Needed 560,000 times a year, this conductor joins the poles of two neighbouring battery cells in series and carries up to 63 A. From its middle, the two aluminium poles, 16 mm across with level tops, lie at ±25.5 mm, and their distance grows by about 0.4 mm as the cells swell, which must load the poles only lightly. A sensing fuse 3.5 mm wide is welded on top, 10 or 25.5 mm to one side of the middle, plastic walls leave a space of 92 x 32 mm round the conductor, and a guard lies 13.4 mm above the poles.

The bar must conduct well yet give lengthways. Aluminium 1350 is soft, conducts well and can be laser welded to aluminium poles. At 30 x 1.5 mm the section is 45 mm², so 63 A gives 1.4 A/mm².

A flat bar would pass the cells' swelling straight to the welds. I therefore raise a hump across the middle, 3.5 mm high with 45° flanks, which bends when the poles move apart. It is flat again 7.4 mm from the middle, so the nearer fuse, which begins at 8.25 mm, lies on flat metal. The hump's top is 5 mm above the poles, far below the guard.

The bar is 77 mm long and reaches 13 mm past each pole's centre, 5 mm beyond its edge. A 3 mm hole over each centre lets the welder's camera find the pole. At this volume a progressive die pays: it pierces, notches and forms the hump from one strip.

The part in build123d (millimetres):

```python
"""Cell busbar. Laser welded on two poles; the hump gives as the cells swell."""

from build123d import *

CELL_T = 50
SEPARATOR_T = 1
CELL_PITCH = CELL_T + SEPARATOR_T
BUSBAR_T = 1.5
BUSBAR_W = 30
BUSBAR_END = 13
HUMP_H = 3.5
HANG = (Align.CENTER, Align.CENTER, Align.MAX)
SIDES = (-1, 1)


def pair(pitch, z=0):
    return [Pos(s * pitch / 2, 0, z) for s in SIDES]


def bores(places, d, depth):
    """Holes that go in from their seats."""
    with BuildPart() as tool:
        with Locations(*places):
            Cylinder(d / 2, depth, align=HANG)
    return tool.part


def outline(*points):
    """A closed polygon that faces +z, whichever way round its points run."""
    turn = sum(a[0] * b[1] - b[0] * a[1] for a, b in zip(points, points[1:] + points[:1]))
    with BuildSketch() as shape:
        Polygon(*(points if turn > 0 else points[::-1]), align=None)
    return shape.sketch


def folded(points, t):
    """Section of sheet t thick along a middle line, bent to an inner radius of t."""
    line = [Vector(*p) for p in points]
    ways = [(b - a).normalized() for a, b in zip(line, line[1:])]
    left, right, bends = [], [], []
    for p, a, b in zip(line, ways[:1] + ways, ways + ways[-1:]):
        out = Vector(-a.Y - b.Y, a.X + b.X) * (t / 2 / (1 + a.dot(b)))
        left.append(p + out)
        right.append(p - out)
        if abs(turn := a.cross(b).Z) > 1e-6:
            bends += [(p + out, t if turn > 0 else 2 * t), (p - out, 2 * t if turn > 0 else t)]
    with BuildSketch() as section:
        add(outline(*[(p.X, p.Y) for p in right + left[::-1]]))
        for corner, r in bends:
            fillet(section.vertices().sort_by_distance(corner)[0], r)
    return section.sketch


end, z = CELL_PITCH / 2 + BUSBAR_END, BUSBAR_T / 2
with BuildPart() as part:
    with BuildSketch(Plane.XZ):
        add(folded([(-end, z), (-3 - HUMP_H, z), (-3, z + HUMP_H), (3, z + HUMP_H), (3 + HUMP_H, z), (end, z)], BUSBAR_T))
    extrude(amount=BUSBAR_W / 2, both=True)
    fillet(part.edges().filter_by(Axis.Z), 3)
    add(bores(pair(CELL_PITCH, BUSBAR_T), 3, BUSBAR_T), mode=Mode.SUBTRACT)  # the welder's camera finds the pole here

result = part.part
```
